This plate is the floor of a 68 kg loaded serving robot; 60 are needed a year. From the midpoint between the drive wheels (x sideways, y rearward), castors swivel at x ±57, y -201 and 193, with 22 mm trail and a 55 mm sweep at plate level. Their bridges are screwed on (M6) at x 0 and ±66, y -115, -93, 85 and 107.

M8 deck posts stand at ±105, ±88; 8 mm rod pilots at ±151, ±52; M6 posts at (±91, 48), (±91, 125), (±132, -190), (±197, -103) and (±166, 158). A 38 mm card reader looks down at (-135, -136), on M5 screws 37 mm to either side.

The 125 x 32 wheels at x ±194 pull off sideways. Their bearing brackets, 62 wide from x 126 outward, dip below the plate's top at full suspension travel. The cover inside is an oval of 487 x 531, centred at y -4. Somebody leaning on the robot can put 970 N on the front castors.

One flat laser-cut steel plate carries everything; its tapped holes are drilled afterwards, and the rod pilots drilled and reamed to 8 mm. Its outline is an oval of 480 x 524, which leaves about 3.5 mm to the cover.

The wheel wells run out to the rim so that a wheel can be pulled off sideways. A narrower well, 68 mm long, continues inward to x 120 for the dipping bearing brackets. The castor wells are open to the rim too, and leave about 4 mm beside the swivelling wheels.

The narrowest section that bears the castors' load is the 240 mm between the bearing wells. Taking the front castors' 970 N at their worst lever of 257 mm, to the far end of this neck, and ignoring any help from the posts, gives 249 N m. At 6.35 mm thick that is 155 MPa, against 235 for S235. On the same sum a 4.76 mm plate would reach 275 MPa.

Bridge and reader screws thread into the plate. The posts are held from below through clearance holes. Inner corners of the wheel wells have a 3 mm radius.

The part in FreeCAD (millimetres):

```python
"""Chassis plate."""

import math

import FreeCAD as App
import Part
from FreeCAD import Vector

THICK = 6.35
CLEAR = {3: 3.4, 4: 4.5, 5: 5.5, 6: 6.6, 8: 9, 10: 11}  # ISO 273 clearance holes
SIDES = (1, -1)  # left, right
BASE_HALF, BASE_LONG, BASE_Y = 247, 269, -4  # half axes and centre of the oval
CHASSIS_INSET = 7
CASTOR_X, CASTOR_Y = 57, 197  # a pair at each end, as far from the base's middle as they can swivel inside the cover
CASTOR_WELL = 118
BRIDGE_SCREWS = [(x, y) for x in (-66, 0, 66) for y in (86, 108)]
CRADLE_POST_X = 91
CRADLE_POST_Y = (48, 125)
POST_X = 105
POST_Y = 88
COVER_POSTS = [(s * x, y) for x, y in ((132, -190), (197, -103), (166, 158)) for s in SIDES]  # clear of wheels, castors and card reader
READER_AT = (-135, -136)
READER_WELL = 46
READER_PITCH = 74
WHEEL_D, WHEEL_W, TRACK = 125, 32, 388
GEARHEAD_X = 126
ROD_Y = 52
ROD_AT = 25
ROD_PILOT = 8
ROD_X = GEARHEAD_X + ROD_AT
BRACKET_TONGUE = 31
ROUND = 3  # radius of the outline's corners


def grid(pitch, x=0, y=0):
    """The four corners of a hole pattern."""
    a, b = pitch if isinstance(pitch, tuple) else (pitch, pitch)
    return [(x + i * a / 2, y + j * b / 2) for i in SIDES for j in SIDES]


POSTS = grid((2 * POST_X, 2 * POST_Y))
RODS = grid((2 * ROD_X, 2 * ROD_Y))
BRIDGE_HOLES = [(x, BASE_Y + s * (CASTOR_Y - y)) for s in (-1, 1) for x, y in BRIDGE_SCREWS]  # y points to the base's middle
CRADLE_HOLES = [(s * CRADLE_POST_X, y) for y in CRADLE_POST_Y for s in SIDES]
READER_HOLES = [(READER_AT[0] + s * READER_PITCH / 2, READER_AT[1]) for s in SIDES]

RIM_X, RIM_Y = BASE_HALF - CHASSIS_INSET, BASE_LONG - CHASSIS_INSET
WELL_X = TRACK / 2 + WHEEL_W - (3 * WHEEL_W + 12) / 2
WELL_Y = WHEEL_D / 2 + 2
TONGUE_X = GEARHEAD_X - 6
TONGUE_Y = BRACKET_TONGUE + 3
CASTOR_SIDE = CASTOR_X + CASTOR_WELL / 2
CASTOR_ROUND = CASTOR_WELL / 2 - 1


def rim(s, u, inset=0):
    """Point of the oval at angle u from its end s, moved inwards by inset."""
    normal = Vector(math.sin(u) / RIM_X, s * math.cos(u) / RIM_Y, 0).normalize()
    return Vector(RIM_X * math.sin(u), BASE_Y + s * RIM_Y * math.cos(u), 0) - normal * inset


def rim_angle(s, beyond):
    """Angle from which on the centre of a rounding inside the rim is beyond a limit."""
    low, high = 0, math.pi / 2
    for _ in range(60):
        u = (low + high) / 2
        if beyond(rim(s, u, ROUND)):
            high = u
        else:
            low = u
    return (low + high) / 2


def rounding(start, centre, end):
    """Arc of less than half a turn."""
    middle = (start - centre + end - centre).normalize() * (start - centre).Length
    return Part.Arc(start, centre + middle, end).toShape()


def half_end(s):
    """Outline of the right half at one end, from the middle of the castor well to the bracket."""
    floor = BASE_Y + s * (CASTOR_Y - CASTOR_WELL / 2)
    a = Vector(CASTOR_SIDE - CASTOR_ROUND, floor, 0)
    b = Vector(CASTOR_SIDE, floor + s * CASTOR_ROUND, 0)

    # the wells are open to the rim, with rounded corners there
    u1 = rim_angle(s, lambda c: c.x > CASTOR_SIDE + ROUND)
    u2 = rim_angle(s, lambda c: s * c.y < WELL_Y + ROUND)
    c1, c2 = rim(s, u1, ROUND), rim(s, u2, ROUND)
    p1 = Vector(CASTOR_SIDE, c1.y, 0)
    p2 = Vector(c2.x, s * WELL_Y, 0)
    oval = Part.Ellipse(Vector(0, BASE_Y + s * RIM_Y, 0), Vector(RIM_X, BASE_Y, 0), Vector(0, BASE_Y, 0))

    edges = [
        Part.makeLine(Vector(0, floor, 0), a),
        rounding(a, Vector(a.x, b.y, 0), b),
        Part.makeLine(b, p1),
        rounding(p1, c1, rim(s, u1)),
        oval.toShape(u1, u2),
        rounding(rim(s, u2), c2, p2),
    ]
    well = [p2, Vector(WELL_X, s * WELL_Y, 0), Vector(WELL_X, s * TONGUE_Y, 0), Vector(TONGUE_X, s * TONGUE_Y, 0)]
    edges += [Part.makeLine(p, q) for p, q in zip(well, well[1:])]
    return edges


outline = half_end(1)
outline.append(Part.makeLine(Vector(TONGUE_X, TONGUE_Y, 0), Vector(TONGUE_X, -TONGUE_Y, 0)))
outline += reversed(half_end(-1))
outline.append(Part.makeLine(Vector(0, BASE_Y - CASTOR_Y + CASTOR_WELL / 2, 0),
                             Vector(0, BASE_Y + CASTOR_Y - CASTOR_WELL / 2, 0)))
half = Part.Face(Part.Wire(outline)).extrude(Vector(0, 0, THICK))
plate = half.fuse(half.mirror(Vector(0, 0, 0), Vector(1, 0, 0))).removeSplitter()

# upright edges of the wells for wheel and bearing block
corners = [e for e in plate.Edges
           if abs(e.CenterOfMass.z - THICK / 2) < 0.01
           and abs(e.CenterOfMass.x) < TRACK / 2
           and abs(e.CenterOfMass.y) < WELL_Y + 1]
plate = plate.makeFillet(ROUND, corners)

holes = []
for places, d in (([READER_AT], READER_WELL), (POSTS, CLEAR[8]), (RODS, ROD_PILOT), (COVER_POSTS + CRADLE_HOLES, CLEAR[6]), (BRIDGE_HOLES, 6),
                  (READER_HOLES, 5)):
    for x, y in places:
        holes.append(Part.makeCylinder(d / 2, THICK + 2, Vector(x, y, -1)))

result = plate.cut(holes)
Part.show(result)
```
